- Finishes the rear of a dummy jet engine on a foam model aircraft. It should look like a petalled exhaust with a hollow end. No gas or air passes through.
- Datum: the foam shoulder at the engine's end, 20.4 mm across, where the spigot begins. Toward its rim the shoulder falls away 0.5 mm.
- A foam spigot stands 10 mm aft of the shoulder, tapering from 18.7 to 16.3 mm in diameter, with a low point to 10.6 mm.
- A tail boom passes beside it, its face 12.7 mm from the axis.
- At most 20 mm may stand aft of the shoulder.
- It sits far behind the balance point, so every gram counts.
- Loads: finger pressure and knocks on landing.
- Tools open in two halves, without slides.
- Yearly need: 400,000.

This is a light shell that must show crisp detail, so it is injection moulded in HIPS with a wall of 0.8 mm. Its mouth at the shoulder is 20.4 mm across, flush with the engine. The inside clears the spigot by 0.05 mm for glue.

Over its 17 mm length it tapers to 16.4 mm. That taper, nearly 7° a side, frees it from both mould halves, which part at the rim.

A dish 3 mm deep, 12 mm wide at its mouth and 6 mm at its floor, gives the look of an open exhaust. It also closes the end and stiffens it. The wall follows the dish on the inside, so no thick lump forms, and its inner face stays 2.6 mm clear of the spigot.

Twelve grooves 0.2 mm deep separate the petals. They follow the taper, so they draw straight out and leave about 0.6 mm of wall.

The part in build123d (millimetres):

```python
"""Nozzle."""

import math
from build123d import *

LENGTH = 365
NOZZLE_X, NOZZLE_D, NOZZLE_END_D = 348, 20.4, 16.4
NOZZLE_MOUTH_D, NOZZLE_FLOOR_D, NOZZLE_DEPTH = 12, 6, 3
PETALS, PETAL_FROM, PETAL_GROOVE, PETAL_DEPTH = 12, 2, 0.8, 0.2
NOZZLE_WALL = 0.8
LOW = (Align.CENTER, Align.CENTER, Align.MIN)


def tan(degrees):
    return math.tan(math.radians(degrees))


NOZZLE_L = LENGTH - NOZZLE_X
NOZZLE_TAPER = (NOZZLE_D - NOZZLE_END_D) / 2 / NOZZLE_L

base, end, mouth, floor, wall = NOZZLE_D / 2, NOZZLE_END_D / 2, NOZZLE_MOUTH_D / 2, NOZZLE_FLOOR_D / 2, NOZZLE_WALL
top, sunk, corner = NOZZLE_L, NOZZLE_L - NOZZLE_DEPTH, NOZZLE_WALL * tan(22.5)
with BuildPart() as nozzle:
    with BuildSketch(Plane.XZ) as section:
        Polygon((base, 0), (end, top), (mouth, top), (floor, sunk), (0, sunk), (0, sunk - wall), (floor + corner, sunk - wall),
                (mouth + corner, top - wall), (end - wall + wall * NOZZLE_TAPER, top - wall), (base - wall, 0), align=None)
        fillet(section.vertices().group_by(Axis.Y)[-1], 0.6)
        fillet(section.vertices().filter_by(lambda corner: abs(corner.Y - top + wall) < 0.01), 0.3)
        fillet(section.vertices().sort_by_distance((floor, sunk))[0], 1)
    revolve(axis=Axis.Z)
    with PolarLocations(0, PETALS, 180 / PETALS):
        with Locations(Location((base - PETAL_FROM * NOZZLE_TAPER, 0, PETAL_FROM), (0, -math.degrees(math.atan(NOZZLE_TAPER)), 0))):
            with Locations((PETAL_GROOVE / 2 - PETAL_DEPTH, 0, 0)):
                Cylinder(PETAL_GROOVE / 2, NOZZLE_L, align=LOW, mode=Mode.SUBTRACT)  # gaps between the petals

result = nozzle.part
```
